An M3 flat-point screw sets the force of each electrode in a welding head by pushing one end of a coil spring, and this piece joins the two while keeping the screw insulated from the spring, which may touch live metal. Measured from the common axis, it slides in a bay 9 mm long with a roof 3.3 mm above, a live bar 3.5 mm below, a circuit board 5 mm to one side and a wall 6 mm to the other; it must travel 4.5 mm and then stop on the front wall, through which the spring passes in a channel 6.4 mm wide. The spring is 6 mm outside and 4.2 mm inside, bears up to 42 N, shortens to 15 mm and has a 3 mm long spigot in its far end; the piece is dropped in sideways against 2 N of spring force, and 800 are made a year.

The bay and the travel fix the flange: 9 mm less 4.5 mm leaves 4.5 mm of thickness. It is 9 mm wide, so it overlaps the 6.4 mm channel by 1.3 mm each side and stops there. Its 6 mm height clears the roof by 0.3 mm and the live bar by 0.5 mm, and keeps it from turning with the screw.

Acetal insulates the screw from the spring and slides without grease. It is milled in two set-ups, stem side and back.

A socket 3.1 mm wide and 3 mm deep takes the screw's point, with a countersunk mouth to find it, and leaves 1.5 mm of flange behind the stem. The stem is 4 mm in diameter and 11 mm long. With the spring at 15 mm, stem and far spigot together take 14 mm, so the coil is supported almost throughout and the two never touch. The rear edges have 0.8 mm chamfers that lead the seat into its bay against the spring.

The part in FreeCAD (millimetres):

```python
"""Spring seat. Rides on the M3 screw's tip. It is wider than the spring's channel, so it stops the screw; the chamfer leads it into its bay.

Drawn standing on its back at z = 0, stem up: Z is the common axis, and Y runs between the roof and the live bar.
"""

import FreeCAD as App
import Part
from FreeCAD import Vector

ADJUSTER_HOLE = 3.1
SEAT_W, SEAT_L, SEAT_LEAD, SOCKET_DEPTH, SOCKET_MOUTH = 9, 4.5, 0.8, 3, 3.6
SPIGOT_D = 4
STEM_L = 11
SPRING_D = 6

seat = Part.makeBox(SEAT_W, SPRING_D, SEAT_L, Vector(-SEAT_W / 2, -SPRING_D / 2, 0))
seat = seat.makeChamfer(SEAT_LEAD, [e for e in seat.Edges if e.CenterOfMass.z < 0.01])

spigot = Part.makeCylinder(SPIGOT_D / 2, SEAT_L + STEM_L)
spigot = spigot.makeChamfer(SEAT_LEAD, [e for e in spigot.Edges if e.CenterOfMass.z > SEAT_L + STEM_L - 0.01])
seat = seat.fuse(spigot).removeSplitter()

# 90 degree countersink: as high as the radius it loses
socket = Part.makeCylinder(ADJUSTER_HOLE / 2, SOCKET_DEPTH)
mouth = Part.makeCone(SOCKET_MOUTH / 2, ADJUSTER_HOLE / 2, (SOCKET_MOUTH - ADJUSTER_HOLE) / 2)
seat = seat.cut(socket).cut(mouth).removeSplitter()

result = seat
Part.show(result)
```
